This is the back and floor of a trenching bucket, between its two side plates.

Datum: the bucket's pivot pin, seen from the side. The cutting edge is at negative x, and the opening faces up.

- Side plates: inner faces 290 mm apart.
- Cutting edge: a flat upright bar. The shell meets its lower end at x -441, y 42. The edge's tip cuts a circle of 465 mm radius round the pivot.
- Mounting plate: the shell's other end meets its underside at x -21, y -138.
- Brace: a flat 4 mm plate across the full width, welded from the mounting plate's underside at x -57, y -30 to the shell's inner face at x -106, y -238.
- The shell must stay inside the tip's circle, or it drags in the trench.
- Area enclosed in side view, up to the line from the tip to x 40, y -58: at least 0.10 m².
- Wet clay must fall out; stones scrape the outside.
- 1,000 a year, without press tools.

Clay sticks in corners, so the shell gets none. It is one strip of 4 mm S355, about 715 x 290 mm, laser-cut flat and put through the rolls with a single inside radius of 206 mm. That needs no tool of its own.

From the cutting edge it drops straight for 118 mm, curves through 144 degrees, and rises straight for 74 mm to the mounting plate. The straight ends give the welds flat edges to meet.

The radius balances room against drag. The curve's centre is 245 mm from the pivot, and the outer radius is 210 mm, so the furthest point is at 455 mm. That is 10 mm inside the tip's circle, and the floor follows the cut without rubbing. The side view encloses about 0.12 m², of which the brace leaves about 0.11 m² for soil. The side plates stiffen both long edges, so the sheet itself can stay at 4 mm.

The model, in OpenSCAD:

```openscad
// Bucket shell.

$fn = 360;

SKIN = 4;
EAR_ANGLE = -71;
EAR_FOOT = 52;
BUCKET_W = 290;
BUCKET_R = 208;
BUCKET_CENTRE = [-233, -76];
BACK_ANGLE = 54;
TIP = 132;
EDGE_H = 90;
MOUNT_T = 12;

function polar(origin, angle, along, up = 0) =
    origin + [along * cos(angle) - up * sin(angle), along * sin(angle) + up * cos(angle)];

function arc(centre, r, from, to) =
    let (steps = ceil($fn * abs(to - from) / 360))
    [for (i = [0 : steps]) polar(centre, from + (to - from) * i / steps, r)];

FRONT_X = BUCKET_CENTRE[0] - BUCKET_R;
KEEL = [FRONT_X, BUCKET_CENTRE[1] - BUCKET_R * tan((90 + BACK_ANGLE) / 2)];
BACK_TO_EAR = BACK_ANGLE - EAR_ANGLE;
BACK_L = (-EAR_FOOT - MOUNT_T - polar([0, 0], -EAR_ANGLE, KEEL[0], KEEL[1])[1]
    + SKIN / 2 * cos(BACK_TO_EAR)) / sin(BACK_TO_EAR);
r_in = BUCKET_R - SKIN / 2;
r_out = BUCKET_R + SKIN / 2;

module bucket_shell() {
    linear_extrude(height = BUCKET_W, center = true)
        polygon(concat(
            // outer face, from the front edge round to the back edge
            [[FRONT_X - SKIN / 2, TIP - EDGE_H]],
            arc(BUCKET_CENTRE, r_out, 180, 270 + BACK_ANGLE),
            [polar(KEEL, BACK_ANGLE, BACK_L, -SKIN / 2)],
            // inner face, back to the front edge
            [polar(KEEL, BACK_ANGLE, BACK_L, SKIN / 2)],
            arc(BUCKET_CENTRE, r_in, 270 + BACK_ANGLE, 180),
            [[FRONT_X + SKIN / 2, TIP - EDGE_H]]
        ));
}

bucket_shell();
```
